Pellets arrive by air at a small hopper on a printer's moving head, and this lid must take in the hose, let the air out and keep the pellets in. It closes a clear tube, 80 mm outside and 74 mm inside, and is held down by two M5 rods that stand 48 mm either side of the tube's axis; seen from above, the rods' line lies 30 degrees clockwise from the direction from which the hose comes. The hose has a 19 mm bore and arrives level, 28 mm above the tube's rim, and a level sensor with an M12 thread looks down into the tube. The air round it is at up to 40 °C, and 60 lids are needed a year.

A cap, a side spigot, two ears and a vented roof in one piece would need a mould with side cores. For 60 a year I sinter it from PA12, which is tough enough for pellets and needs no draft.

A skirt 4 mm deep fits over the tube with 0.3 mm of play all round. Above it a dome, 58 mm wide inside, gives the pellets room to slow down and fall. The spigot is 20 mm outside with a small bead, so the 19 mm hose grips it, and has a 16 mm bore.

Seven slits in the roof, 28 x 0.9 mm, let out the air. Together they have 176 mm², close to the spigot's 201, and a pellet of 2 mm or more cannot pass. The sensor's 12.5 mm hole sits 12 mm off centre, on the side away from the hose. The ears are 10 mm thick, with 5.5 mm holes for the rods.

The model, in build123d:

```python
"""Hopper lid. The tube's axis is z, upward, and its rim is at z = 2425, a height in the printer; the hose comes from -y."""

from build123d import *

SPIGOT = (20, 16)
HOPPER_D = 80
HOPPER_Z = (2285, 2425)
HOPPER_EARS = 60
CUT = Mode.SUBTRACT
UP = (0, 0, 1)
REAR = (1, 0, 0)
LEFT = (0, 1, 0)
RIGHT = (0, -1, 0)
HERE = Location()
PM = (1, -1)


def at(point, z=UP, x=None):
    """A place whose own z (and x) point the given ways."""
    return Location(Plane(origin=point, z_dir=z, x_dir=x or (LEFT if abs(z[0]) > 0.9 else REAR)))


def each(outer, inner):
    return [a * b for a in outer for b in inner]


def block(x0, x1, y0, y1, z0, z1, mode=Mode.ADD, places=(HERE,)):
    with Locations(*each(places, [Pos((x0 + x1) / 2, (y0 + y1) / 2, (z0 + z1) / 2)])):
        Box(abs(x1 - x0), abs(y1 - y0), abs(z1 - z0), mode=mode)


def rod(d, z0, z1, mode=Mode.ADD, places=(HERE,)):
    with Locations(*each(places, [Pos(0, 0, (z0 + z1) / 2)])):
        Cylinder(d / 2, abs(z1 - z0), mode=mode)


def outline(points, plane=Plane.XY):
    return Face(Wire.make_polygon([plane.from_local_coords(p) for p in points]))


def turned(profile, mode=Mode.ADD, places=(HERE,)):
    """Revolves a profile of (radius, height) about z."""
    solid = Solid.revolve(outline(profile, Plane.XZ), 360, Axis.Z)
    add([place * solid for place in places], mode=mode)


def slots(length, width, z0, z1, places=(HERE,), mode=CUT):
    a, r = (length - width) / 2, width / 2
    rim = Wire([Edge.make_line((-a, -r), (a, -r)), Edge.make_three_point_arc((a, -r), (a + r, 0), (a, r)),
                Edge.make_line((a, r), (-a, r)), Edge.make_three_point_arc((-a, r), (-a - r, 0), (-a, -r))])
    add([place * Pos(0, 0, z0) * Solid.extrude(Face(rim), (0, 0, z1 - z0)) for place in places], mode=mode)


pair = lambda dx, dy, z: [Pos(s * dx, s * dy, z) for s in PM]
HOSE_IN = at((0, 0, HOPPER_Z[1] + 28), RIGHT)  # on the lid

z = HOPPER_Z[1]
with BuildPart() as p:
    turned([(0, z - 4), (HOPPER_D / 2 + 3, z - 4), (HOPPER_D / 2 + 3, z + 10), (32, z + 10), (32, z + 48), (0, z + 48)])
    slots(112, 16, z, z + 10, [Rot(0, 0, HOPPER_EARS)], Mode.ADD)
    turned([(0, 0), (SPIGOT[0] / 2, 0), (SPIGOT[0] / 2, 56), (SPIGOT[0] / 2 + 0.5, 57), (SPIGOT[0] / 2 - 0.3, 62), (0, 62)], places=[HOSE_IN])
    turned([(0, z - 4), (HOPPER_D / 2 + 0.3, z - 4), (HOPPER_D / 2 + 0.3, z), (29, z), (29, z + 44), (0, z + 44)], CUT)
    rod(SPIGOT[1], 0, 62, CUT, [HOSE_IN])
    rod(12.5, z, z + 48, CUT, [Pos(0, 12, 0)])  # level sensor
    block(-14, 14, -0.45, 0.45, z + 40, z + 48, CUT, [Pos(0, -y, 0) for y in range(2, 22, 3)])
    rod(5.5, z, z + 10, CUT, each([Rot(0, 0, HOPPER_EARS)], pair(48, 0, 0)))

result = p.part
```
